We need the flat link between the front axle and the roll joint of a small rover, two a year. Datum: the middle of the axle, y toward the front, on the plane of the clamp tops.

- Two axle clamps lie under it at x = ±66, each 12 wide, with M5 threads at y = ±20. Their pinch screws at y = 33.5 need a 9.5 mm tool path from above.
- The joint's yoke stands on top, its foot 54 wide from y = -216 to -197, with M6 threads at x = ±19, y = -206.5.
- An M4 stud enters from below at (0, -206.5), and a cable post's M4 stud from above at (-12, -186).
- Hands reach the axle from above between x = ±42.

It goes in through an opening 152 x 248 mm. Bumps push the axle up with 260 N, shared equally by the clamps, and the drives add 15 N m about it in the same sense. It sits inside a closed body.

The load is bending between two clamps and one foot, so the plate is an A-frame with two arms and a common root. It is laser cut from 7.94 mm 6061-T6, and the holes are drilled in a jig.

The arms are 22 mm wide at the clamps and stand 104 mm apart there, which leaves the axle within reach. They narrow to about 16 mm where they meet the root. There the moment is 15 + 260 x 0.18 = 62 N m. Two arms give 2 x 16 x 7.94² / 6 = 336 mm³, so the stress is 184 MPa, against the alloy's yield of about 275. All corners have a 5 mm radius.

The root is 36 mm deep, so that the cable post finds metal at y = -186. Both M4 holes are tapped through the plate; the M5 and M6 holes are clearance holes. The arms end at y = 28, short of the pinch screws' tool path. At 148 x 244 mm overall, the plate passes the opening.

The model, in OpenSCAD:

```openscad
// Front axle plate.

$fn = 96;

FRONT_Y = -362;
CLEAR_5 = 5.5;  // clearance holes
CLEAR_6 = 6.6;
TAP = 4;  // threads stand at their major diameter
PIN_COLLAR = 11.5;
BUSH_T = 1.5;
JOINT_Z = PIN_COLLAR + BUSH_T;
ROLL_CLIP_D = 8;  // diameter of the P-clip on this plate's cable post
CLIP_REACH = 8;
ROLL_CLIP_SCREW_X = ROLL_CLIP_D / 2 + CLIP_REACH;
FRONT_CLIP_AT = [-ROLL_CLIP_SCREW_X, -186];
KEEL_FRONT = -133;
ROLL_Y = KEEL_FRONT - JOINT_Z;
CLAMP_X = 66;
CLAMP_SCREW_Y = 20;
AXLE_PLATE_T = 7.94;
ARM_W = 22;
YOKE_T = 19;
YOKE_SCREW_X = 19;
FRONT_YOKE_Y = FRONT_Y - ROLL_Y;
CORNER_R = 5;
eps = 0.1;

module rounded(r) {
    offset(r = -r) offset(delta = r)
        offset(r = r) offset(delta = -r)
            children();
}

// An A-frame from the two clamps to the yoke; its root is deep where the post of a clip stands on it.
module axle_plate_outline() {
    outer = CLAMP_X + 8;
    tip = CLAMP_SCREW_Y + 8;
    knee = -30;
    half = [
        [36, FRONT_YOKE_Y],
        [outer, knee],
        [outer, tip],
        [outer - ARM_W, tip],
        [outer - ARM_W, knee],
        [27, FRONT_CLIP_AT.y + 6]
    ];
    rounded(CORNER_R)
        polygon(concat(half, [for (i = [len(half) - 1 : -1 : 0]) [-half[i].x, half[i].y]]));
}

module hole(at, d) {
    translate([at.x, at.y, -eps])
        cylinder(d = d, h = AXLE_PLATE_T + 2 * eps);
}

module axle_plate_holes() {
    yoke_screw_y = FRONT_YOKE_Y + YOKE_T / 2;
    for (sx = [-1, 1], sy = [-1, 1])
        hole([sx * CLAMP_X, sy * CLAMP_SCREW_Y], CLEAR_5);
    for (s = [-1, 1])
        hole([s * YOKE_SCREW_X, yoke_screw_y], CLEAR_6);
    for (at = [[0, yoke_screw_y], FRONT_CLIP_AT])
        hole(at, TAP);
}

difference() {
    linear_extrude(height = AXLE_PLATE_T)
        axle_plate_outline();
    axle_plate_holes();
}
```
